Where the 8 mm floating cable enters the top of a pool cleaner, it must not kink when the machine turns away from it. An anchor further in takes the pull, so this part only guides the bend and keeps the cable from chafing.

The origin is the centre of a 14.5 mm hole in the top panel, at the floor of a shallow flat pocket. The panel is 2.3 mm thick there. The pocket's outline is 21.4 mm wide; it reaches 10.7 mm from the origin one way and 24.2 mm the other, narrowing to about 9 mm. In that longer end, 19 mm out, is a boss for a 2.9 mm tapping screw. The floor slopes down by 7° toward this end, while the hole and the boss stand upright. The pocket is 0.5 mm deep at the hole's centre, but the crowned panel falls away faster than the floor, so the pocket runs out about 14 mm along the longer end, before the screw. There is free room above.

Owners tug the cable in all directions, in sun and chlorine. The part must stay put and come off for repair. One per machine, 20,000 a year.

The guide has to be stiff at its foot and give way along its length. I mould it in TPU, which stands repeated bending. It must be a polyether grade with a UV stabiliser, as polyester grades break down in warm water.

A 16 mm tube rises 44 mm round the cable. Nine grooves, 1.9 mm wide at a pitch of 4 mm, leave only 1.2 mm of wall round the 8.4 mm bore, so the tube bends there. Small bridges cross each groove on two sides, turned by 90° from one groove to the next. They keep the tube from stretching, yet it can bend in every direction.

The bore is 0.4 mm wider than the 8 mm cable. Without that play, a cable slightly over size would stick in these 51 mm of TPU, and a tug would then pull at this part before it reached the anchor.

The foot is a 2 mm flange shaped to the pocket. The pocket runs out too soon to keep it from turning; the tail in its hole and the screw do that. A tail goes down through the hole with a 16 mm bead, 0.75 mm larger than the hole all round, which snaps under the panel. As the hole leans 7° to the tail, the bead overlaps its edge by 0.4 mm on the screw's side and by 1.1 mm opposite. With the one screw at 19 mm, that holds both ends of the foot. The bead's shoulder lies 2.6 mm below the flange. At 2.8 mm, the panel's thickness beside the pocket, a tug could lift the foot by about 0.5 mm, as the panel is only 2.3 mm thick under it. The 2.6 mm still leave about 0.3 mm of lift, but the bead needs it to snap in: toward the screw the pocket is shallower, and the panel is 2.5 mm thick at the hole's edge. The tail also lines the hole's edge, so the cable never touches the harder panel.

The part in build123d (millimetres):

```python
"""Strain relief. The bead on its tail snaps under the top panel."""

import math
from build123d import *

CLEAR = {2.9: 3.3, 3: 3.4, 3.5: 3.9, 4: 4.5, 4.2: 4.6, 5: 5.5}
PANEL_WALL = 2.8  # beside the pocket; 2.3 under it
RELIEF_D = 16
RELIEF_H = 44
RELIEF_SCREW = 19
CABLE_D, RELIEF_HOLE, RELIEF_TAIL = 8, 14.5, 7
ALONG = {"x": lambda a, b, c: Vector(c, a, b), "y": lambda a, b, c: Vector(a, c, b), "z": lambda a, b, c: Vector(a, b, c)}


def tan(degrees):
    return math.tan(math.radians(degrees))


def oblong(a0, a1, b0, b1, r=0):
    return [(a0, b0, r), (a1, b0, r), (a1, b1, r), (a0, b1, r)]


def legs(corners):
    """Each corner with its radius and the directions in and out."""
    points = [Vector(a, b) for a, b, _ in corners]
    return [(p, c[2], (p - before).normalized(), (after - p).normalized()) for c, before, p, after in zip(corners, points[-1:] + points, points, points[1:] + points)]


def inset(corners, by):
    """The outline moved inward."""
    hand = math.copysign(1, sum(p[0] * q[1] - q[0] * p[1] for p, q in zip(corners, corners[1:] + corners)))
    moved = []
    for p, r, u, v in legs(corners):
        p += Vector(-u.Y - v.Y, u.X + v.X) * (hand * by / (1 + u.dot(v)))
        moved.append((p.X, p.Y, r and max(r - by * math.copysign(1, hand * u.cross(v).Z), 0.3)))
    return moved


def outline(corners, along, at):
    """The rounded outline as a wire, square to an axis."""
    place, bends, edges = lambda p: ALONG[along](p.X, p.Y, at), [], []
    for p, r, u, v in legs(corners):
        half = math.acos(min(u.dot(v), 1)) / 2
        bends.append([p - u * r * math.tan(half), p + (v - u).normalized() * r * (1 / math.cos(half) - 1), p + v * r * math.tan(half)] if r else [p])
    for bend, following in zip(bends, bends[1:] + bends):
        if len(bend) > 1:
            edges.append(Edge.make_three_point_arc(*map(place, bend)))
        edges.append(Edge.make_line(place(bend[-1]), place(following[0])))
    return Wire(edges)


def lofted(along, *sections):
    """A solid with straight sides through sections (place, corners)."""
    return Solid.make_loft([outline(corners, along, at) for at, corners in sections], ruled=True)


def prism(corners, along, start, end, draft=0):
    """The outline extruded; with draft it shrinks toward the end."""
    if draft:
        return lofted(along, (start, corners), (end, inset(corners, abs(end - start) * tan(draft))))
    return Solid.extrude(Face(outline(corners, along, start)), ALONG[along](0, 0, end - start))


def pin(d, at, along, start, end, draft=0):
    """A boss or a hole, d across at its start; with draft it shrinks toward the end."""
    plane, length = Plane(ALONG[along](*at, start), z_dir=ALONG[along](0, 0, end - start)), abs(end - start)
    return Solid.make_cone(d / 2, d / 2 - length * tan(draft), length, plane) if draft else Solid.make_cylinder(d / 2, length, plane)


def turned(profile):
    """A solid of revolution about z through (radius, z)."""
    return Solid.revolve(Face(Wire.make_polygon([(r, 0, z) for r, z in profile])), 360, Axis.Z)


def relief_foot(grow=0):
    return inset([(-10.5, -10.5, 10), (10.5, -10.5, 10), (10.5, 5, 10), (4.5, RELIEF_SCREW + 5, 4), (-4.5, RELIEF_SCREW + 5, 4), (-10.5, 5, 10)], -grow)


r, tail, under = RELIEF_D / 2, RELIEF_HOLE / 2 - 0.3, 0.2 - PANEL_WALL  # toward the screw, the panel is 2.5 thick at the hole's edge
with BuildPart() as relief:
    add(prism(relief_foot(), "z", 0, 2))
    add(turned([(0, -RELIEF_TAIL), (tail - 0.8, -RELIEF_TAIL), (r, under - 0.8), (r, under), (tail, under), (tail, 1), (r + 2, 1), (r + 2, 2), (r + 0.6, 3.2), (r, 4.8),
                (r - 0.5, RELIEF_H - 3), (r, RELIEF_H - 2), (r, RELIEF_H), (0, RELIEF_H)]))
    for k in range(9):  # grooves, bridged on alternate sides
        z = 5 + 4 * k
        bridge = prism(oblong(-10, 10, -1.2, 1.2) if k % 2 else oblong(-1.2, 1.2, -10, 10), "z", z - 1, z + 3)
        add(turned([(5.4, z), (10, z - 0.1), (10, z + 1.9), (5.4, z + 1.8)]) - bridge, mode=Mode.SUBTRACT)
    add([pin(CABLE_D + 0.4, (0, 0), "z", -RELIEF_TAIL, RELIEF_H + 1), pin(CLEAR[2.9] + 0.3, (0, RELIEF_SCREW), "z", -1, 3)], mode=Mode.SUBTRACT)  # the cable slides, so that its pull reaches the anchor

result = relief.part
```
